The earth leads in the cable compartment of a switchgear panel meet on one conductor above the floor. Positions count from the middle between the side walls, whose inner faces stand at ±386 mm.
- Station earth, and 40 × 10 mm links to the next panels: M12 at ±350. The links pass through wall slots 44 × 14 mm, whose lower edge is 33 mm above the floor.
- Six 70 mm² leads from the earthing switch, with M8 lugs, at −190, −150, 20, 60, 230 and 270.
- Smaller leads, also with M8 lugs, at −318, 294 and 318.
- Support: three spacers 25 mm high at −294, −60 and 195, each with an 8 mm screw into the floor.
- M8 lugs are fitted from above, with no nut to hold underneath.
- Fault current 25 kA for 4 s.
- 1,500 a year, indoors, with condensation.

A straight copper bar, 740 × 40 × 10 mm, does the whole job: it is sawn, drilled and tapped, and copper stands condensation without a coating.

The fault current needs 25,000 × √4 / 143 = 350 mm², and the full section has 400. It falls to 320 mm² at the M8 threads, 310 at the floor screws and 265 at the M12 holes. These necks are short and lose heat to the copper beside them, but that has to be tested.

Nine M8 holes are tapped straight into the 10 mm copper, so each lug needs only a bolt from above. The end holes are plain, 13.5 mm, for M12 bolts with nuts.

On its spacers the bar's top is 35 mm above the floor. A link lying on it passes 2 mm over the lower edge of the wall slot. The bar itself ends 16 mm short of each wall, so only the links go through.

The part in CadQuery (millimetres):

```python
"""Earth bar. x counts from the middle between the side walls, z from the bar's underside, 25 mm above the floor."""

import cadquery as cq


def both(half, middle=0):
    return middle - half, middle + half


def grid(us, vs):
    return [(u, v) for u in us for v in vs]


CLEAR = {3: 3.2, 4: 4.5, 5: 5.5, 6: 6.6, 8: 9, 10: 11, 12: 13.5, 16: 17.5}
PITCH = 210
PHASES = (-PITCH, 0, PITCH)
BAR_T = 10
EARTH_LEAD_X = 318
EARTH_TERMINAL_X = both(350)
JAW_X = 40
BLADE_LEAD_X = [x for phase in PHASES for x in both(20, phase + JAW_X)]
SURGE_LUG_X = 294
EARTH_LUG_X = [*BLADE_LEAD_X, *both(EARTH_LEAD_X), SURGE_LUG_X]

EARTH_BAR_BOLTS = grid((-294, -60, 195), [0])

bar = (
    cq.Workplane("XY")
    .box(2 * 370, 2 * 20, BAR_T, centered=(True, True, False))
    .faces(">Z")
    .workplane(origin=(0, 0, BAR_T))
    .pushPoints(EARTH_BAR_BOLTS)
    .hole(CLEAR[8])
    .pushPoints(grid(EARTH_TERMINAL_X, [0]))
    .hole(CLEAR[12])
    .pushPoints(grid(EARTH_LUG_X, [0]))
    .hole(8)
)

result = bar
```
